- Needed: 200 a year, for a table-top food machine that is washed daily.
- Job: shed rice and water that fall through the deck's seams toward the rear, keep them off the drive, and tie the stand's two sides together.
- Datum: x from mid-width, y rearward from the deck's front hinge, z from the counter.
- Stand: inner faces at x ±87, ending at y 120. M3 screws come through each side at (y, z) 104.6, 22.6 and 66.3, 34.3.
- The front cover's upper edge is at y 13.8, z 55.2 and must be overlapped from above.
- Moving deck parts hang down to z 55 between y 30 and 64.
- Four upright links, 3 thick, move through this part: at x ±42.8 forward of y 20, and at x ±59.2 forward of y 50.
- No load beyond a hand's push.

Water has to run off by itself, and the sides need a tie. One sheet of 3 mm stainless 304, laser-cut and bent, does both.

It slopes at 17°, which keeps it under the deck parts at z 55 and still brings its upper edge over the front cover, with 8 mm of overlap.

Along the lower 54 mm both edges are bent down into rims. They are tapped M3, so the screws go in from outside and need no nuts. The holes start only 0.5 mm from the bend, which would pull them out of round, so they are drilled after bending. Beyond the rims the flat widens to 0.5 mm from each side, so little gets past.

The links pass in four slots, 5 mm wide, with 1 mm on each side of a link. The slots run out at the upper edge, so the cover slides in from the rear with the links already in place. The longer two lie under two of the deck's seams, at y 22 and 44, and the shorter two just reach under the one at y 22. What falls there, over 20 mm of the deck's 210 mm at y 22 and 10 mm at y 44, still reaches the drive. It is washed off from below, where the stand's floor is open.

The model, in CadQuery:

```python
"""Rear support. Ties the sides together and sheds to the rear what falls through the seams.

Drawn upside down: y runs up the slope, and z points down, square to the sheet.
The origin is at mid-width, on the lower edge of the face between the rims. In the brief's datum it
lies at y 114, z 26, and the part is turned by 163 degrees about x.
"""

import cadquery as cq

LIGHT = 1.5  # corner radius of the flat and its slots
THICK = 3  # this sheet, the stand's sides and the links
THICK_BEND = 4  # inside radius of the bends
END_PLAY = 0.2
HINGE_FLANGE_T = 0.5
BASE_X = 90
FIT = 0.1  # between the base's sides and what stands between them; the sides spring to take up the bends' scatter
APRON_RIM, APRON_SCREW_RISE = 9.5, 6
SUPPORT_L, SUPPORT_SCREWS = (54, 114), (8, 48)  # its rims hang down
COVER_GAP, RIM_RELIEF = 0.5, 3  # beyond the rims the flat runs out to the sides
LINK_SLOT = 5
SUPPORT_SLOTS = {"front": 97, "middle": 66}
CRANK_X = 46
CRANK_T = 10
COLLAR_T = 1
M3 = 3
PIN_WAY, CRANK_FACE = {"front": -1, "middle": 1}, {"front": CRANK_X, "middle": CRANK_X + CRANK_T}
LINK_FACE = {kind: CRANK_FACE[kind] + way * (COLLAR_T + END_PLAY + HINGE_FLANGE_T) for kind, way in PIN_WAY.items()}
LINK_MIDDLE = {kind: LINK_FACE[kind] + way * THICK / 2 for kind, way in PIN_WAY.items()}
INSIDE_X = BASE_X - THICK - FIT
SIDES = (1, -1)


def trough(half, t, r, z, top, length):
    """A sheet with both sides bent up: outside at +-half, underside at z, rims up to top."""

    def block(half, r, z):
        return (
            cq.Workplane("XY", origin=(0, 0, z))
            .box(2 * half, length, top - z, centered=(True, False, False))
            .edges("|Y and <Z")
            .fillet(r)
        )

    return block(half, r + t, z).cut(block(half - t, r, z + t))


def cover_tongue(rim, length, slots):
    """The flat that runs on beyond the rims; slots: where each link's slot begins."""
    neck, wide = INSIDE_X - THICK - THICK_BEND, BASE_X - THICK - COVER_GAP
    half = [(neck, rim), (neck, rim + RIM_RELIEF), (wide, rim + RIM_RELIEF), (wide, length)]
    for kind in sorted(slots, key=LINK_MIDDLE.get, reverse=True):
        outer, inner = [LINK_MIDDLE[kind] + side * LINK_SLOT / 2 for side in SIDES]
        half += [(outer, length), (outer, slots[kind]), (inner, slots[kind]), (inner, length)]
    return (
        cq.Workplane("XY")
        .polyline(half + [(-x, y) for x, y in reversed(half)])
        .close()
        .extrude(-THICK)
        .edges("|Z and (not <Y)")
        .fillet(LIGHT)
    )


lengths = SUPPORT_L
screws = SUPPORT_SCREWS
slots = SUPPORT_SLOTS

face = trough(INSIDE_X, THICK, THICK_BEND, -THICK, APRON_RIM, lengths[0]).edges("|X and >Z").fillet(THICK)
tongue = cover_tongue(*lengths, slots)
screw_holes = (
    cq.Workplane("YZ")
    .pushPoints([(s, APRON_SCREW_RISE) for s in screws])
    .circle(M3 / 2)
    .extrude(BASE_X, both=True)
)

result = face.union(tongue).cut(screw_holes)
```
